The head of a dancing robot is an open cage that stage light shines through. This piece is its rim and upper layer. The lower layer is a flat wheel of 30 spokes.

Datum: the head's axis and the underside of the lower spokes; angles from the rear.
- Lower spokes: 2 mm wide and thick, at 3 degrees and every 12 from there. Their hoop is 206.2 mm across, with a key 6 mm wide at 0 degrees that reaches out to radius 104.8.
- Dome in the middle: flat top at 48 mm, with a peg 12 mm across and 1 high.
- A rubber fringe is glued round the outside, on a 210 mm diameter, from 2.5 mm downward.
- Bow tie at the front, centred at 33 mm, on a flat at least 18 mm wide. Two 2.2 mm screws, with 4.2 mm heads, come from inside at 6.8 mm to each side.
- The robot may bump into things at 0.44 m/s with 0.75 kg, about 0.07 J.

Both layers of spokes should line up when seen from above. Two a year.

The piece is a hoop 52 mm tall with a 1.6 mm wall and 30 spokes across its top, each 2 x 2 mm and at the same angles as those below. They meet in a 26 mm boss, whose shallow pocket centres on the dome's peg.

Inside, a 1.3 mm ledge rests on the lower hoop and overlaps it by 1 mm. A notch at the rear takes the key, so the layers can only go together aligned. The notch ends 2 mm above the datum, so the fringe's band hides it.

At the front a flat land, 20 mm wide, stands 0.2 mm proud of the round wall, so the bow tie seats on a plane. Inside, the screws' heads sit in recesses 0.8 mm deep.

PETG lets a knocked spoke bend where a brittle plastic would snap. I print the ring upside down: the spokes lie on the bed, and the ledge grows out at 45 degrees without support.

The model, in FreeCAD:

```python
"""Head ring. The rim with the upper spokes; its ledge rests on the lower spokes' hoop, whose key it takes behind the fringe's band.

z = 0 is the ring's lower edge, 2 mm below the underside of the lower spokes; +x points to the rear.
"""

import FreeCAD as App
import Part
from FreeCAD import Vector

FIT, FREE = 0.2, 0.3  # a side: to push together, and to slide
LEAD_IN = 0.5
SMALL_CLEAR = 2.5
WALL = 1.6
RING_D, RING_H, RING_SKIRT = 210, 52, 2
SPOKES, SPOKE, SPOKE_PHASE = 30, 2, 3
BOSS_D = 26
PEG_D, PEG_H = 12, 1
LEDGE = 1.3
KEY_W = 6
BOW_DROP = 17
LAND_W, LAND_T, LAND_SEAT, LAND_PROUD = 20, 2.4, 1.6, 0.2  # flat seat of the bow tie
KNOT_SCREW_Y = 6.8


def polygon_face(points):
    return Part.Face(Part.makePolygon(points + points[:1]))


BOW_PLACE = Vector(-RING_D / 2 - LAND_PROUD, 0, RING_H - BOW_DROP)  # on the ring

outer, inner, seat = RING_D / 2, RING_D / 2 - WALL, RING_SKIRT + SPOKE
profile = [(outer, 0), (outer, RING_H), (inner, RING_H), (inner, seat + 0.6 + LEDGE), (inner - LEDGE, seat + 0.6), (inner - LEDGE, seat), (inner, seat),
           (inner, LEAD_IN), (inner + LEAD_IN, 0)]
rim = polygon_face([Vector(x, 0, z) for x, z in profile]).revolve(Vector(0, 0, 0), Vector(0, 0, 1), 360)

boss = Part.makeCylinder(BOSS_D / 2, SPOKE, Vector(0, 0, RING_H - SPOKE))
spoke = Part.makeBox((RING_D - BOSS_D) / 2, SPOKE, SPOKE, Vector(BOSS_D / 2 - 1, -SPOKE / 2, RING_H - SPOKE))
spokes = [spoke.rotated(Vector(0, 0, 0), Vector(0, 0, 1), SPOKE_PHASE + i * 360 / SPOKES) for i in range(SPOKES)]
land = Part.makeBox(LAND_T, LAND_W, 2 * BOW_DROP, BOW_PLACE + Vector(0, -LAND_W / 2, -BOW_DROP))
ring = rim.multiFuse([boss] + spokes + [land]).removeSplitter()

cuts = [Part.makeCylinder(PEG_D / 2 + FIT, PEG_H + FIT, Vector(0, 0, RING_H - SPOKE))]
for y in (-KNOT_SCREW_Y, KNOT_SCREW_Y):
    cuts.append(Part.makeCylinder(SMALL_CLEAR / 2, LAND_T, BOW_PLACE + Vector(0, y, 0), Vector(1, 0, 0)))
    cuts.append(Part.makeCylinder(2.4, LAND_T, BOW_PLACE + Vector(LAND_SEAT, y, 0), Vector(1, 0, 0)))

half = KEY_W / 2 + FREE
key = [(-half - LEAD_IN, 0), (half + LEAD_IN, 0), (half, LEAD_IN), (half, seat), (-half, seat), (-half, LEAD_IN)]
cuts.append(polygon_face([Vector(0, y, z) for y, z in key]).extrude(Vector(RING_D, 0, 0)))

for tool in cuts:
    ring = ring.cut(tool)

result = ring.removeSplitter()
Part.show(result)
```
